- Job: protect the side of a round plastic buoy hull, and the boats that bump it. Two equal lengths make the full ring.
- Datum: the hull's centre, at mid-height of the fender.
- Hull side: radius 480 mm, nearly upright from 72 mm below the datum to 42 mm above it.
- Fixing points: 14 M5 rivet nuts in the hull, evenly spaced at 25.7°. Their flanges are 10 mm wide and stand 1 mm proud. Washers are 10 mm across.
- The hull has two upright seams, 180° apart, each 5° from the nearest rivet nut. No fender joint may lie on them.
- The corners of the solar panels' frame reach a radius of 452 mm higher up, and must stay inside the fender's outer edge.
- The finished ring may measure 1,200 mm across at most.
- Environment: sun, fresh and brackish water, all year.
- Quantity: 60 a year.

The fender has to give when a boat hits it, so I use a hollow profile, 20 mm deep and 34 mm high with 4 mm walls. The 12 mm cavity can give way before the full load reaches the hull. EPDM stands sun and water.

Straight profile is pierced and curved to half a hoop, which needs no mould for a part a metre across. The outer radius becomes 500 mm, 48 mm beyond the corners of the panels' frame.

Each length has seven screw points. An 11 mm hole in the outer wall passes the 10 mm washer and the screw's head, and a 5.5 mm hole in the inner wall takes the screw. The heads therefore sit inside the cavity, where no boat touches them. The inner wall has no recess for the rivet nuts' flanges: they press 1 mm into it, and the screws squeeze the rubber there from 4 mm to 3 mm. The ends lie midway between two screws, 12.9° from each, so each length can bridge a hull seam unbroken.

The part in CadQuery (millimetres):

```python
"""Fender. Half a hoop of hollow rubber profile, screwed on through its inner wall."""

import cadquery as cq

HULL_R = 480
FENDER_W, FENDER_H, FENDER_CORNER, FENDER_WALL = 20, 34, 9.5, 4
FENDER_R = HULL_R + FENDER_W / 2
FENDER_SCREWS, FENDER_FIRST = 14, -85
FENDER_HOLE, FENDER_ACCESS = 5.5, 11
FENDER_ANGLES = [FENDER_FIRST + k * 360 / FENDER_SCREWS for k in range(FENDER_SCREWS)]
FENDER_JOINT = FENDER_FIRST + 90  # two lengths bridge the seam and butt at the sides, between screws


def half_hoop(width, height, corner):
    """Half a hoop of rounded rectangular section, starting at the joint."""
    profile = (
        cq.Sketch()
        .push([(FENDER_R, 0)])
        .rect(width, height)
        .reset()
        .vertices()
        .fillet(corner)
    )
    return (
        cq.Workplane("XZ")
        .placeSketch(profile)
        .revolve(180, (0, 0, 0), (0, 1, 0))
        .rotate((0, 0, 0), (0, 0, 1), FENDER_JOINT)
    )


part = half_hoop(FENDER_W, FENDER_H, FENDER_CORNER).cut(
    half_hoop(
        FENDER_W - 2 * FENDER_WALL,
        FENDER_H - 2 * FENDER_WALL,
        FENDER_CORNER - FENDER_WALL,
    )
)

seat = cq.Workplane("YZ", origin=(FENDER_R, 0, 0))
access = seat.circle(FENDER_ACCESS / 2).extrude(FENDER_W)
hole = seat.circle(FENDER_HOLE / 2).extrude(-FENDER_W)
screw = access.union(hole)
for angle in FENDER_ANGLES:
    part = part.cut(screw.rotate((0, 0, 0), (0, 0, 1), angle))

result = part
```
